The turbo pump's 24 V, 80 W inverter needs a housing on the pump's front flat. Positions are from the threads' centre: right, up, out.

- The flat has M4 threads at ±38, ±33. Room is 90 mm wide, 39 down and 38 up.
- A feedthrough, 30 x 16 mm, stands 6.5 mm proud at 25 up.
- The board is a cross of 75 x 45 and 51 x 63 mm. Its outer face is 27 mm out; M3 screws at ±21, ±27.5 reach 4.4 mm beyond 4 mm spacers. A 4.5 mm pad, squeezed to 4 mm, passes its heat outward.
- Through the right side (up, out): cord bush, 12 mm with 10.8 mm flats, for a 4 mm wall, at −16, 8.5; M10 x 0.75 valve socket at 6, 15; 16 mm service plug at −17.5, 26.5; five 2 mm light pipes at −4 to 20, 24.5.

Room air: 40 °C. 1,500 a year.

The housing is a cover and a heat sink in one, milled from 6061-T6 so that heat has no joint to cross between the pad's seat and the fins.

- **Outline:** 87 x 75 mm, inside the 90 x 77 mm available.
- **Room:** 31 mm deep, which is the board's 27 mm plus 4 mm for the squeezed pad. It is a cross, since the four M4 screws take the corners. Its outer corners have a 5.2 mm radius, for a 10 mm cutter.
- **Corners:** cut back to lugs 18 mm thick, so a 25 mm screw reaches 7 mm into the pump.
- **Front wall:** 8 mm behind the fins. The M3 holes go 6.5 mm deep and stay blind.
- **Fins:** eight, 3 mm thick with 9 mm gaps. They stand upright so that warm air can rise between them. Stepped pads fill the lower ends of the gaps to part depth.
- **Side walls:** 4 mm, as the cord bush needs, and 3.5 mm in the label's recess round the lamps and the valve socket. The bush's hole reaches down to −22. With all the room's corners alike, the lower right one's radius would start at −19.3 and thicken the wall there to 4.8 mm, so the bush couldn't snap in. That corner therefore goes 3.2 mm further down, to −27.7, over the first 15 mm out from the pump. This keeps the wall flat down to −22.5 and leaves 3.7 mm beside the lug's screw hole.

The part in build123d (millimetres):

```python
"""Drive housing."""

from build123d import *

UP = (0, 0, 1)
LEFT = (-1, 0, 0)
G_EIGHTH = 9.73
PITCH = {2: 0.4, 3: 0.5, 4: 0.7, 5: 0.8, 6: 1, 8: 1.25, G_EIGHTH: 0.907, 10: 1.5, 16: 1.5, 24: 1.5}
CLEAR = {3: 3.4, 4: 4.5, 5: 5.5, 6: 6.6}
TAPPED = {2: 3, 3: 5.5, 4: 10, 5: 13.5, 6: 14.5}  # depths of thread
BUSH_HOLE, BUSH_FLATS = 12, 10.8
DRIVE_W, DRIVE_H, DRIVE_D, DRIVE_ROOM, DRIVE_ROOT, DRIVE_STEP, DRIVE_LUG, DRIVE_WALL = 87, 75, 46, 31, 39, 43, 18, 4
DRIVE_FIN, DRIVE_PITCH, DRIVE_NOTCH, DRIVE_BEVEL = 3, 12, 9, 5
DRIVE_STEPS = 16, 24, 30, 31, 30, 24, 16  # heights of the pads between the fins
DRIVE_SCREWS = [(x, y) for x in (-38, 38) for y in (-33, 33)]
BOARD_SCREWS = [(x, y) for x in (-21, 21) for y in (-27.5, 27.5)]
LAMPS = [(-4 + 6 * k, 24.5) for k in range(5)]
SOCKET_AT, SOCKET_THREAD, SERVICE_AT, CORD_AT = (6, 15), (10, 0.75), (-17.5, 26.5), (-16, 8.5)
DRIVE_HOLES = {"light pipes": (LAMPS, 2), "USB plug": ([SERVICE_AT], 16)}
LABEL, LABEL_DEPTH = (-8, 4, 27, 36), 0.5
BUSH_CORNER, BUSH_ROOM = -27.7, 15  # the room's lower right corner goes down to here, over this depth


def rod(start, direction, d, length, mode=Mode.ADD):
    add(Solid.make_cylinder(d / 2, length, Plane(start, z_dir=direction)), mode=mode)


def block(low, high, mode=Mode.ADD):
    add(Solid.make_box(*(Vector(high) - Vector(low)), Plane(low)), mode=mode)


def drill(places, direction, d, depth):
    for place in places:
        rod(place, direction, d, depth, Mode.SUBTRACT)


def tap(places, direction, m, depth=None):
    depth = depth or TAPPED[m]
    drill(places, direction, m, depth)
    drill(places, direction, m - PITCH[m], depth + 2 * PITCH[m])


def bush_hole():
    """Two flats keep a strain relief bush from turning."""
    with BuildSketch() as hole:
        Circle(BUSH_HOLE / 2)
        Rectangle(BUSH_HOLE, BUSH_FLATS, mode=Mode.INTERSECT)
    return hole.sketch


def drive_outline(inset):
    """The cross that the four screw notches leave."""
    with BuildSketch() as cross:
        Rectangle(DRIVE_W - 2 * inset, DRIVE_H - 2 * DRIVE_NOTCH - 2 * inset)
        Rectangle(DRIVE_W - 2 * DRIVE_PITCH - 2 * inset, DRIVE_H - 2 * inset)
    return cross.sketch


side, top = DRIVE_W / 2, DRIVE_H / 2
with BuildPart() as housing:
    with BuildSketch():
        RectangleRounded(DRIVE_W, DRIVE_H, 3)
    extrude(amount=DRIVE_D)
    with BuildSketch(Plane.YZ):
        with Locations((-top, DRIVE_D), (top, DRIVE_D)):
            RegularPolygon(DRIVE_BEVEL, 4)
    extrude(amount=side, both=True, mode=Mode.SUBTRACT)
    with BuildSketch(Plane.XY.offset(DRIVE_LUG)):
        with GridLocations(DRIVE_W, DRIVE_H, 2, 2):
            RectangleRounded(2 * DRIVE_PITCH, 2 * DRIVE_NOTCH, 5.5)
    extrude(amount=DRIVE_D, mode=Mode.SUBTRACT)
    for k, step in enumerate(DRIVE_STEPS):
        x0, x1 = -side + DRIVE_FIN + k * DRIVE_PITCH, -side + (k + 1) * DRIVE_PITCH
        block((x0, -top, DRIVE_STEP), (x1, top, DRIVE_D), Mode.SUBTRACT)
        with BuildSketch(Plane.XY.offset(DRIVE_ROOT)):
            with Locations(((x0 + x1) / 2, step)):
                RectangleRounded(x1 - x0, DRIVE_H, 3.2)
        extrude(amount=DRIVE_D, mode=Mode.SUBTRACT)
    with BuildSketch() as room:
        add(drive_outline(DRIVE_WALL))
        fillet([v for v in room.vertices() if abs(v.X) > side - 5 or abs(v.Y) > top - 5], 5.2)
    extrude(amount=DRIVE_ROOM, mode=Mode.SUBTRACT)
    with BuildSketch():  # keeps the wall flat all round the cord bush's hole, so that the bush snaps in
        with Locations((side - DRIVE_WALL - 10, BUSH_CORNER + 10)):
            RectangleRounded(20, 20, 5.2)
    extrude(amount=BUSH_ROOM, mode=Mode.SUBTRACT)
    with BuildSketch(Plane.YZ.offset(side)):
        with Locations(((LABEL[0] + LABEL[2]) / 2, (LABEL[1] + LABEL[3]) / 2)):
            RectangleRounded(LABEL[2] - LABEL[0], LABEL[3] - LABEL[1], 3.2)
    extrude(amount=-LABEL_DEPTH, mode=Mode.SUBTRACT)
    for places, d in (*DRIVE_HOLES.values(), ([SOCKET_AT], SOCKET_THREAD[0])):
        drill([(side, *p) for p in places], LEFT, d, DRIVE_WALL + 2)
    with BuildSketch(Plane.YZ.offset(side)):
        with Locations(CORD_AT):
            add(bush_hole())
    extrude(amount=-DRIVE_WALL - 2, mode=Mode.SUBTRACT)
    drill([(*p, 0) for p in DRIVE_SCREWS], UP, CLEAR[4], DRIVE_LUG)
    tap([(*p, DRIVE_ROOM) for p in BOARD_SCREWS], UP, 3)

result = housing.part
```
